Air must enter a squeegee's suction channel through its front blade only, so the open ends need a flexible closure down to the floor. The channel's walls are 3 mm thick and 28.9 mm apart inside, and end 15 mm above the floor. Below them hang two rubber blades whose facing surfaces are 35 mm apart. A fixed end plate stands at the channel's end, and an M4 screw passes through it 14.4 mm behind the front wall and 23 mm above the floor. The beam sinks 2.5 mm in work, which folds both blades rearward, and the part rubs on wet, gritty floors; it is replaced when worn. Each machine has two ends, which makes 400 a year before spares.

Since it wears on the same floor as the blades, it is cut from the same 3 mm natural rubber sheet. A flat piece needs no mould.

The outline has two widths. Between the walls it is 28.8 mm wide. Below them it steps out by 3 mm at front and rear, to 34.9 mm, and so meets both blades under the walls' edges. Without these steps a 3 mm gap would stay open beside each blade.

It reaches exactly to the floor with the beam unloaded. When the beam sinks 2.5 mm the lower edge bends and stays in contact.

In work the blades' free 15 mm fold back by about √(2.5 × 15 / 0.6) = 8 mm at the floor. From straight side edges the rear blade would part and open a gap that wide, and the front blade would run into the seal. So below the walls both side edges curve rearward with the folded blades, from nothing at the walls' edges to 8 mm at the floor, with the width kept at 34.9 mm.

With the beam raised, the seal's toe holds the ends of the rear blade back by up to the same 8 mm, which bends them no further than work does. The front blade then hangs clear of the seal, but nothing is picked up in that position. One shape serves both ends of the channel, always fitted with its toe to the rear.

The upper part rises 27 mm above the walls' edges, which gives a clamp room round the single 4.5 mm hole. One screw is enough, because the walls keep the seal from turning.

CAD program (OpenSCAD, mm):

```openscad
// End seal. Shuts the channel's end from blade to blade, down to the floor.
//
// Drawn flat: x runs rearward from the front wall's inner face, and y up from
// the walls' lower edges, so the floor is at y = -15.

$fn = 96;

SHEET = 3.04;
CLEAR_4 = 4.5;
FRONT_BLADE_R = 845;
REAR_BLADE_R = 883;
BLADE_T = 3;
CHANNEL_Z = 15;
BLADE_SINK = 2.5;  // in work the blades fold until the support wheels bear
END_SCREW_Z = 23;
END_SEAL_TOP = 42;

FRONT_WALL_R = FRONT_BLADE_R + BLADE_T;
REAR_WALL_R = REAR_BLADE_R - SHEET;
CHANNEL_W = REAR_WALL_R - FRONT_WALL_R - SHEET;
END_W = CHANNEL_W - 0.1;
END_SCREW = [END_W / 2, END_SCREW_Z - CHANNEL_Z];
FOLD = sqrt(BLADE_SINK * CHANNEL_Z / 0.6);  // how far back the blades stand at the floor in work
FOLDED = [for (k = [0, 0.2, 0.4, 0.6, 0.8, 1]) [FOLD * k * k * (3 - k) / 2, -k * CHANNEL_Z]];  // a folded blade's curve, down from the wall's edge

front = -SHEET;
rear = END_W + SHEET;
top = END_SEAL_TOP - CHANNEL_Z;

module seal() {
    difference() {
        linear_extrude(BLADE_T, center = true)
            polygon(concat(
                [for (p = FOLDED) [front + p[0], p[1]]],
                [for (i = [len(FOLDED) - 1 : -1 : 0]) [rear + FOLDED[i][0], FOLDED[i][1]]],
                [[END_W, 0], [END_W, top], [0, top], [0, 0]]
            ));
        translate(END_SCREW)
            cylinder(d = CLEAR_4, h = 2 * BLADE_T, center = true);
    }
}

seal();
```
